A robot vacuum's roller sweeps dust and hair off hard floors and carpet. It is built up from four equal lengths on a steel bar; this is one of them.

- Bar: 6 mm square, turning at 1,250 rpm with 0.05 N m.
- Length of each piece: 41 mm, 164 mm in all, with no break in the sweeping edges.
- The floor lies 20 mm from the axis, and the hood round the roller 22 mm.
- The working edges must give way to grit and cables, and must not beat on the floor.
- 200,000 a year, preferably all alike.

Sweeping edges that give way call for rubber, so drum and blades are pressed in one piece of natural rubber. Six blades, 1.6 mm thick, stand on a 24 mm drum. They reach 20.3 mm from the axis: 0.3 mm into the floor and 1.7 mm short of the hood.

The blades twist by 30° over the 41 mm, so each meets the floor gradually instead of slapping it. The twist also lets one mould serve all four places. Turn the next piece by 90° on the square bar, and its blades start 30° further round, because six blades repeat every 60°. That is exactly where the last ones ended.

The bore is 5.9 mm square and grips the 6 mm bar. Four pockets in the drum save rubber and keep its sections thin; they stop 2 mm short of one end. The piece winds out of the mould along its axis.

The model, in build123d:

```python
"""Roller segment. A quarter of the roller: a rubber drum with six twisted blades."""

import math
from build123d import *

DRAFT = 0.6
ROLLER_D = 40
ROLLER_HALF = 82
ROLLER_BAR = 6
ROLLER_TWIST = 30


def sind(angle):
    return math.sin(math.radians(angle))


def cosd(angle):
    return math.cos(math.radians(angle))


def tand(angle):
    return math.tan(math.radians(angle))


def polar(r, angle, about=(0, 0)):
    return (about[0] + r * cosd(angle), about[1] + r * sind(angle))


def disc(d, at=(0, 0)):
    return Face(Wire.make_circle(d / 2, Plane((*at, 0))))


def outline(points, r=0):
    """A polygon with round corners; a third number is that corner's own radius."""
    corners, edges = [], []
    for k, point in enumerate(points):
        here, radius = Vector(*point[:2]), point[2] if len(point) > 2 else r
        back, on = ((Vector(*points[i % len(points)][:2]) - here).normalized() for i in (k - 1, k + 1))
        half = back.get_angle(on) / 2
        leg = radius / tand(half)
        corners.append((here + back * leg, here + (back + on).normalized() * radius * (1 / sind(half) - 1), here + on * leg))
    for k, (a, middle, b) in enumerate(corners):
        if (a - b).length > 1e-6:
            edges.append(Edge.make_three_point_arc(a, middle, b))
        if (b - (following := corners[(k + 1) % len(corners)][0])).length > 1e-6:
            edges.append(Edge.make_line(b, following))
    face = Face(Wire(edges))
    return face if face.normal_at().Z > 0 else -face


def oblong(x, y, r=0):
    """A rectangle; x and y are ranges, or half widths about 0."""
    (x0, x1), (y0, y1) = (sorted(v) if isinstance(v, tuple) else (-v, v) for v in (x, y))
    return outline([(x0, y0), (x1, y0), (x1, y1), (x0, y1)], r)


def panel(half, r=0, at=(0, 0), grow=0):
    return oblong((at[0] - half[0] - grow, at[0] + half[0] + grow), (at[1] - half[1] - grow, at[1] + half[1] + grow), r and r + grow)


def sector(r, angles, corner=0):
    """Part of a ring; angles count from -y."""
    (r0, r1), (a0, a1) = r, (a - 90 for a in angles)
    arc = lambda radius, *turns: Edge.make_three_point_arc(*(polar(radius, a) for a in turns))
    face = Face(Wire([arc(r1, a0, (a0 + a1) / 2, a1), Edge.make_line(polar(r1, a1), polar(r0, a1)), arc(r0, a1, (a0 + a1) / 2, a0), Edge.make_line(polar(r0, a0), polar(r1, a0))]))
    return face.fillet_2d(corner, face.vertices()) if corner else face


def prism(face, start, end, draft=DRAFT, axis="z"):
    """The sketch, true at start, drawn to end and narrowing by the draft. Along x it is drawn in (y, z), along y in (x, z)."""
    plane, sign = {"z": (Plane.XY, 1), "x": (Plane.YZ, 1), "y": (Plane.XZ, -1)}[axis]
    plane = plane.offset(sign * start)
    way = plane.z_dir * sign * (end - start)
    solid = Solid.extrude(plane.location * face, way)
    if draft:
        sides = [f for f in solid.faces() if abs(f.normal_at().dot(plane.z_dir)) < 0.5]
        solid = solid.draft(sides, Plane(plane.origin, z_dir=way), draft)
    return solid


def prisms(faces, start, end, draft=DRAFT, axis="z"):
    return [prism(face, start, end, draft, axis) for face in (faces if isinstance(faces, list) else [faces])]


def pad(faces, start, end, draft=DRAFT, axis="z"):
    add(prisms(faces, start, end, draft, axis))


def pocket(faces, start, end, draft=DRAFT, axis="z"):
    add(prisms(faces, start, end, draft, axis), mode=Mode.SUBTRACT)


def pierce(faces, start, end, axis="z"):
    pocket(faces, start, end, 0, axis)


def shifted(face, at, angle=0):
    return Pos(*at) * Rot(0, 0, angle) * face


length = ROLLER_HALF / 2
with BuildPart() as segment:
    pad(disc(24), 0, length, 0)
    blade = Solid.extrude_linear_with_rotation(oblong((11, ROLLER_D / 2 + 0.3), 0.8), (0, 0, 0), (0, 0, length), ROLLER_TWIST)
    add([Rot(0, 0, a) * blade for a in range(0, 360, 60)])
    pocket([shifted(sector((5.6, 9.8), (-30, 30), 0.8), (0, 0), a) for a in range(0, 360, 90)], 0, length - 2)
    pierce(panel((ROLLER_BAR / 2 - 0.05,) * 2), 0, length)

result = segment.part
```
